Each side of our robot's wrist has a belt bay that must be closed against splashes and oil mist, to IP54. There are two bays on an arm, so 800 covers a year, and I'd like one part for both.

The bay's face is flat. Its outline wraps round two circles, radius 59 mm at X 0 and radius 68 mm at X 147, and the edge is rounded off over the outer 1.8 mm. The rim is 12 mm wide. It has six M3 threads: at X −52.5 and X 208.5 on the centreline, at X 0, Y ±52.5, and at X 147, Y ±61.5. On one side of the wrist the rim also has a 4 mm hole at X 189.8, 42.8 mm off the centreline. It runs right through to the outside, and takes the pin that sets the wrist joint's zero while the cover is off.

A soft sponge gasket lies between, 9 mm wide, squeezed from 1.5 to 1 mm. The highest moving part stays 0.8 mm below the face. The cover comes off for belt changes.

Nothing moving rises above the face, so the cover can be a flat sheet with no dome. I laser-cut it from 2 mm 5052 aluminium, which is light at the far end of an arm, and paint it.

The outline stays 3 mm inside the housing's. That keeps it about 1.2 mm back from the rounded edge, so the gasket is pressed on flat metal all the way round, except where it crosses holes. At the pin hole only 2.5 mm of its width is left between the hole and the bay. That is the seal's narrowest place, and the test must cover it. The six holes are 3.6 mm.

The screws are up to 147 mm apart, and a hard gasket would bow a thin sheet between them. The sponge needs little force, so 2 mm should stay flat enough. The seal is still to be tested.

The hole pattern is symmetrical about the centreline, so the same cover turned over fits the other side. Between a hole and the sheet's edge 1.7 mm of metal is left, which is acceptable for lightly loaded M3 screws.

The part in OpenSCAD (millimetres):

```openscad
// Wrist cover. X is measured from the elbow's axis: the brief's X 0 is X 668 here. Z 0 is the gasket's side.

$fn = 96;
eps = 0.01;

FOREARM = 815;
FORK_REAR = [668, 59];
FORK_R = 68;
COVER_T = 2;
FORK_OUTLINE = [[FORK_REAR[0], 0, FORK_REAR[1]], [FOREARM, 0, FORK_R]];
COVER_SCREWS = concat(
    [[FORK_REAR[0] - 52.5, 0]],
    grid([FORK_REAR[0]], [-52.5, 52.5]),
    grid([FOREARM], [-61.5, 61.5]),
    [[FOREARM + 61.5, 0]]
);
COVER_SCREW_D = 3.6;

function grid(us, vs) = [for (u = us, v = vs) [u, v]];

// The face inside a band that is drawn round circles [x, y, radius].
module wrap(circles, grow = 0) {
    hull()
        for (c = circles)
            translate([c[0], c[1]])
                circle(r = c[2] + grow, $fn = 360);
}

module drill(points, d, depth) {
    for (p = points)
        translate([p[0], p[1], -eps])
            cylinder(d = d, h = depth + 2 * eps);
}

module cover() {
    difference() {
        linear_extrude(height = COVER_T)
            wrap(FORK_OUTLINE, -3);
        drill(COVER_SCREWS, COVER_SCREW_D, COVER_T);
    }
}

cover();
```
